The bell joins the magnet ring of a drone's outrunner motor to shaft and propeller. Heights are from the motor's mounting face.

Neighbours:
- Steel magnet ring, 77 bore, 80 outside, top at 43. Its magnets line the bore up to 36, and leave 72.8 between them.
- Shaft, 12.04 mm, with a 15 mm head that rests on this part at 48.
- A shim on the upper bearing, top at 41.
- Propeller hub, resting at 48, with four M4 screws on a 23 mm circle that reach 7 below it. Two pin heads, 13.5 across, hang 2.5 below the hub at a radius of 29.
- Stator: core 72 across up to 36, windings 68 across up to 39. It stands still and needs cooling air.

Duty: 5 N m and 150 N at peak, up to 4,800 rpm, balanced. Stored in vans down to -10 degrees C; works in spray. Make 480 a year.

Ring and shaft must run on one axis, so this is a turned part, with skirt and bore cut in the same chucking. 6061 keeps the turning mass low.

The skirt reaches down 6 mm into the ring and is 0.06 mm oversize. That gives about 2.3 MPa on 1,330 mm2, and with a friction of 0.12 at 38.5 mm it holds 14 N m. At -10 degrees the aluminium shrinks 0.027 mm more than the steel, which leaves over 7, still above the 5 needed. A rim over the ring's top sets the height.

The skirt's bore is 72 and its foot at 37, clear of core and windings, and 1 mm over the magnets. The disc is 4 mm thick, with its underside 2 mm over the windings.

A boss 33 across rises 3 mm over the disc. It gives the M4 screws 7 mm of thread and lifts the hub, so that the pin heads clear the disc by 0.5.

Six windows leave spokes about 11 mm wide, which move air over the windings.

The model, in CadQuery:

```python
"""Motor bell. Its skirt is pressed into the magnet ring with retaining compound; its spokes fan the winding. The rotor is balanced with putty inside the skirt."""

import cadquery as cq

LEAD_IN = 0.5
MOTOR_D = 80
BASE_END = 40
BEARING = (12, 24, 6)  # 6901
YOKE_BORE, YOKE_Z, YOKE_PRESS = 77, (10, 43), 0.06  # half of the press is left at -10 C
BELL_Z, BELL_BOSS = (41, 45, 48), 33  # underside, top, top of the boss
BELL_SKIRT = (72, 37)  # bore, foot
BELL_WINDOWS, BELL_WINDOW, BELL_WINDOW_R = 6, [(19.5, 5), (34, 12.5)], 3.5
HUB_PCD = 23


def mirrored(half):
    """The corners of a whole outline from those of its half at +b."""
    return half + [(a, -b) for a, b in reversed(half)]


def motor_bell_profile():
    (low, top, boss), bore, spigot, c = BELL_Z, BEARING[0] / 2, (YOKE_BORE + YOKE_PRESS) / 2, 0.3
    skirt, foot = BELL_SKIRT[0] / 2, BELL_SKIRT[1]
    return [
        (bore + c, low), (skirt, low), (skirt, foot), (spigot - c, foot), (spigot, foot + LEAD_IN), (spigot, YOKE_Z[1]), (MOTOR_D / 2, YOKE_Z[1]),
        (MOTOR_D / 2, top - 1), (MOTOR_D / 2 - 1, top), (BELL_BOSS / 2, top), (BELL_BOSS / 2, boss - c), (BELL_BOSS / 2 - c, boss), (bore + c, boss), (bore, boss - c), (bore, low + c),
    ]


bell = cq.Workplane("XZ").polyline(motor_bell_profile()).close().revolve(360, (0, 0, 0), (0, 1, 0))

window = (
    cq.Workplane("XY", origin=(0, 0, BASE_END))
    .polyline(mirrored(BELL_WINDOW))
    .close()
    .extrude(BELL_Z[2] - BASE_END)
    .edges("|Z")
    .fillet(BELL_WINDOW_R)
)
for k in range(BELL_WINDOWS):
    bell = bell.cut(window.rotate((0, 0, 0), (0, 0, 1), k * 360 / BELL_WINDOWS))

hub_screws = (
    cq.Workplane("XY", origin=(0, 0, BASE_END))
    .polarArray(HUB_PCD / 2, 45, 360, 4)
    .circle(4 / 2)
    .extrude(BELL_Z[2] - BASE_END)
)
bell = bell.cut(hub_screws)

result = bell
```
